We need 200 front axle beams a year for a small road vehicle. From the vehicle's middle, the wheels' centre planes lie at ±550 mm, upright kingpin sleeves of 45 mm outside diameter at ±436 mm and the leaf springs at ±300 mm. The springs seat 25 mm above the wheel axis; each has two M10 screws, 36 mm either side of its centre, and a centre bolt whose head is 12 mm across and 6 mm high. A steering rack bolts to the front face with M10 screws at ±100 mm, level with the wheel axis. Each wheel carries 4.5 kN standing and 2.5 times that in a pothole. Grit and spray reach every face.

Between the springs the bending moment is steady: 4.5 kN × 250 mm = 1,125 Nm. A solid bar of S355, 50 mm high and 40 mm wide, carries it. At the spring screws 30 mm of width remain, so the stress is 1,125 Nm / 12.5 cm³ = 90 MPa standing and 225 MPa in a pothole, below the steel's 345 MPa at this thickness. The height also puts the spring seats 25 mm above the wheel axis without pads.

Sawn flat bar needs no forging die at this volume. Its ends are coped to the 45 mm sleeves, which locates them for welding, and bevelled by 5 mm at top and bottom for a deep weld. A 12.2 mm pocket, 7 mm deep, under each spring takes the centre bolt's head and fixes the axle lengthwise.

The model, in CadQuery:

```python
"""Axle beam."""

import cadquery as cq

SIDES = (1, -1)  # left and right
TYRE_R = 200
SPRING_X = 300
SPRING_SEAT = 225
SPRING_BOLTS = [(-36, 0), (36, 0)]
CENTRE_HOLE = (12.2, 7)
KINGPIN_X = 436
RACK_BOLT_X = 100
SLEEVE_D = 45

BEAM_HALF, BEAM_W, WELD_BEVEL = KINGPIN_X - 13, 40, 5

r, half = SLEEVE_D / 2, SPRING_SEAT - TYRE_R

sleeve = (
    cq.Workplane("XZ", origin=(KINGPIN_X, 0, 0))
    .polyline([
        (0, -half),
        (r + WELD_BEVEL, -half),
        (r, -half + WELD_BEVEL),
        (r, half - WELD_BEVEL),
        (r + WELD_BEVEL, half),
        (0, half),
    ])
    .close()
    .revolve(360, (0, 0, 0), (0, 1, 0))
)

result = (
    cq.Workplane("XY")
    .box(2 * BEAM_HALF, BEAM_W, 2 * half)
    .cut(sleeve)
    .cut(sleeve.mirror("YZ"))
    .faces(">Z")
    .workplane(origin=(0, 0, 0))
    .pushPoints([(s * SPRING_X + x, y) for s in SIDES for x, y in SPRING_BOLTS])
    .hole(10)
    # Locates an axle on its spring's centre bolt.
    .faces(">Z")
    .workplane(origin=(0, 0, 0))
    .pushPoints([(s * SPRING_X, 0) for s in SIDES])
    .hole(*CENTRE_HOLE)
    .faces(">Y")
    .workplane(origin=(0, 0, 0))
    .pushPoints([(s * RACK_BOLT_X, 0) for s in SIDES])
    .hole(10)
)
```
